Front lower plate of a small robot car. Datum: centre line under the axle, +x to the tail, mm.
- It carries two line sensor boards flat on top, with M3 screws at (-85, -8.5), (-70, -19.5), (-85, 11.5) and (-70, 0.5). Sensor heads and solder tails hang through at x -82 to -63, within 5.1 of y = ±10.
- M3 posts to the deck above: (-50, ±65), (18, ±20.5).
- At x = -20.5, 3 mm motor brackets lie against gearbox faces at y = ±16 and ±34.8, with 10 wide tabs through this plate. The inner ones enter from below: 14 wide above the plate, 18 wide under it.
- Tyres: radius 34, from y = ±40 outward.
- Cells drop out downward behind x = 28.7.
- Bending at the brackets: 0.58 N·m.
- Dry rooms; 5,000 a year.

The plate is all holes and outline, so I cut it by laser from 3 mm acrylic. The nose is 140 mm wide for the front posts, and the waist 75 mm, which leaves 2.5 mm to the tyres' sides. It ends at x = 28.5, just short of the cells.

Windows of 22 x 12.4 mm let the sensor heads and solder tails through, so the boards lie flat without spacers. Two more windows further out give spare sensor places. All four run from x = -82 to -60: this leaves a wall of 1.4 mm to the end screw holes at x = -85, and the sensor heads, which start at x = -81.3, still pass. Windows of 24 mm, from x = -84, would break 0.6 mm into these holes, and the nuts there would clamp on open, sharp-edged holes that can crack.

Each inner bracket rises through a 14.3 mm window and slides 3.3 mm outward into its slot, where its shoulders hold it. The outer one sits in a notch in the edge. The web between them is 18.6 mm, 0.2 mm less than the gearbox, so the brackets clamp the gearbox and not the plate.

Across the slots 56 mm of width remains. If this plate took all the bending, it would see 580 / (56 x 3²/6) = 7 MPa.

CAD program (build123d, mm):

```python
"""Lower deck. Plate A: the nose with the line sensors, and the waist that carries the motors."""

from build123d import *

M3_HOLE = 3.2
BOX_T = 18.8
MOUNT_X = -20.5
MOTOR_Y = 16  # each gearbox's inner side from the centre line
SHEET = 3
DECK_W, WAIST_W, CORNER_R = 140, 75, 5
NOSE_X, NOSE_R, NOSE_SLOT_R, NOSE_SLOT_ANGLES = -89, 24, 19.5, (90, 154)
WELL_FRONT = -35
LOWER_END_X = 28.5
WINDOW_L = 22
WINDOW_W = 12.4
NOSE_WINDOW_X = -71  # the windows start at x = -82, which leaves a wall of 1.4 to the end screw holes
NOSE_WINDOW_YS = (-44.2, -10, 10, 44.2)
LINE_X, LINE_OFFSET = -85, 1.5  # a line sensor's end hole, and how far it lies beside its window's middle
SIDE_HOLE_Y, FRONT_POST_X, MID_POST = 65, -50, (18, 20.5)
BRACKET_TAB_W = 10
BRACKET_W = 14
TAB_PLAY, SHEET_PLAY = 0.15, 0.3  # between cut edges, and round cast sheet, which may be 0.25 over its thickness
WEB_PLAY = 0.2  # the lower deck is so much narrower than a gearbox between its brackets, which lie flat on the gearbox
EAR = (15, -11)


def pair(x, y):
    """A place on the left and its twin on the right."""
    return [(x, -y), (x, y)]


MODULE_HOLES = [(0, 0), EAR]
BRACKET_YS = (MOTOR_Y - SHEET / 2, MOTOR_Y + BOX_T + SHEET / 2)
BRACKET_SLIDE = SHEET + SHEET_PLAY


def corners_at(sketch, x):
    return sketch.vertices().filter_by(lambda v: abs(v.X - x) < 0.01)


def bracket_slots(web):
    """For each motor, a slot for the inner bracket and a notch in the deck's edge for the outer one, with a web between them."""
    width = SHEET + SHEET_PLAY
    with BuildSketch(mode=Mode.PRIVATE) as slots:
        with Locations(*pair(MOUNT_X, MOTOR_Y + BOX_T / 2)), Locations(*pair(0, (web + width) / 2)):
            Rectangle(BRACKET_TAB_W + TAB_PLAY, width)
    return slots.sketch


def corner_slots(centre_x, centre_y, radius, angles):
    """A curved screw slot in the right-hand corner, and its twin on the left."""
    with BuildSketch(mode=Mode.PRIVATE) as slots:
        with BuildLine(mode=Mode.PRIVATE):
            path = CenterArc((centre_x, centre_y), radius, angles[0], angles[1] - angles[0])
        SlotArc(path, M3_HOLE)
        mirror(about=Plane.XZ)
    return slots.sketch


with BuildPart() as deck:
    with BuildSketch() as outline:
        with Locations(((NOSE_X + WELL_FRONT) / 2, 0)):
            Rectangle(WELL_FRONT - NOSE_X, DECK_W)
        with Locations(((WELL_FRONT + LOWER_END_X) / 2, 0)):
            Rectangle(LOWER_END_X - WELL_FRONT, WAIST_W)
        fillet(corners_at(outline, NOSE_X), NOSE_R)
        fillet(corners_at(outline, WELL_FRONT) + corners_at(outline, LOWER_END_X), CORNER_R)
        add(corner_slots(NOSE_X + NOSE_R, DECK_W / 2 - NOSE_R, NOSE_SLOT_R, NOSE_SLOT_ANGLES), mode=Mode.SUBTRACT)
        add(bracket_slots(BOX_T - WEB_PLAY), mode=Mode.SUBTRACT)
        # each inner bracket rises through a wider window, and then slides out into its slot
        with Locations(*pair(MOUNT_X, BRACKET_YS[0] - BRACKET_SLIDE)):
            Rectangle(BRACKET_W + SHEET_PLAY, SHEET + SHEET_PLAY, mode=Mode.SUBTRACT)
        with Locations(*[(NOSE_WINDOW_X, y) for y in NOSE_WINDOW_YS]):
            Rectangle(WINDOW_L, WINDOW_W, mode=Mode.SUBTRACT)
        with Locations(*[(LINE_X + x, window + LINE_OFFSET + y) for window in NOSE_WINDOW_YS for x, y in MODULE_HOLES],
                       *pair(FRONT_POST_X, SIDE_HOLE_Y), *pair(*MID_POST)):
            Circle(M3_HOLE / 2, mode=Mode.SUBTRACT)
    extrude(amount=SHEET)

result = deck.part
```
